We need the crosspiece of a sliding fork that tensions a rubber track. A hydraulic ram pushes on its middle; two fork arms carry the push to the idler wheel.

Datum: the plane of the arms' rear ends, on the ram's axis.

- Arms: 20 mm wide, centred 81 mm to each side, 60 mm high. Each has two M10 threads in its end, 15 mm above and below the axis.
- Ram rod: 30 mm in diameter, with an M12 thread in its end. It bears on the rear of the crosspiece.
- Greatest push: 30 kN. Pulling back takes only light force.
- The idler's rim passes 13 mm ahead of the datum plane, in the middle.
- The fork slides 65 mm inside a frame 184 mm wide, between rails 30.5 mm above and below the axis.
- Mud and water.
- 500 a year.

This is a short beam: 30 kN in the middle, carried at two arms 162 mm apart. The moment is 15 kN × 81 mm = 1,215 N m.

I use S355 plate 25 mm thick and 56 mm high. The weakest section is at the bolt hole, where 42.5 mm of height remains: 1,215,000 / (42.5 × 25² / 6) = 274 MPa, against a yield of about 345. At 20 mm it would reach 429 MPa and bend.

The outline is 182 mm wide, flush with the arms' outer faces. At 56 mm high it stays 2.5 mm off each rail, so only the taller arms guide the fork. A 13.5 mm hole takes the rod's bolt, whose head fits in the gap ahead of the plate. The profile is laser-cut, the four 10.5 mm screw holes are drilled, and the plate is zinc-plated.

The model, in build123d:

```python
"""Yoke back: the fork's crosspiece. x runs aft and z up, from the machine's origin; the brief's datum lies at x = -467, y = 0, z = 190."""

from functools import cache
from build123d import *

SIDES = LEFT, RIGHT = (-1, 1)
AFT = (1, 0, 0)
CUT = Mode.SUBTRACT
CLEAR = {3: 3.4, 4: 4.5, 5: 5.5, 6: 6.6, 8: 9, 10: 11, 12: 13.5, 14: 15.5, 16: 17.5, 20: 22}  # ISO 273, medium
IDLER = (-615, 190)
YOKE_INSIDE, YOKE_ARM, YOKE_HEIGHT, YOKE_X, YOKE_BACK = 71, 20, 60, (-650, -467), 25
YOKE_SCREWS = [(s * (YOKE_INSIDE + YOKE_ARM / 2), IDLER[1] + dz) for s in SIDES for dz in (-15, 15)]


def end_view(x):
    """A sketch plane in (y, z); extrusions from it run aft."""
    return Plane.YZ.offset(x)


def holes(diameter, *places):
    """Round holes in the sketch at hand."""
    with Locations(*places):
        Circle(diameter / 2, mode=CUT)


def drilled(diameter, depth, way, *places):
    """Holes from places, along way, in the part at hand."""
    add([Solid.make_cylinder(diameter / 2, depth, Plane(p, z_dir=way)) for p in places], mode=CUT)


@cache
def make_yoke_back():
    with BuildPart() as plate:
        with BuildSketch(end_view(YOKE_X[1])):
            with Locations((0, IDLER[1])):
                RectangleRounded(2 * (YOKE_INSIDE + YOKE_ARM), YOKE_HEIGHT - 4, 4)
            holes(CLEAR[12], (0, IDLER[1]))
        extrude(amount=YOKE_BACK)
        drilled(10.5, YOKE_BACK, AFT, *[(YOKE_X[1], *p) for p in YOKE_SCREWS])
    return plate.part


result = make_yoke_back()
```
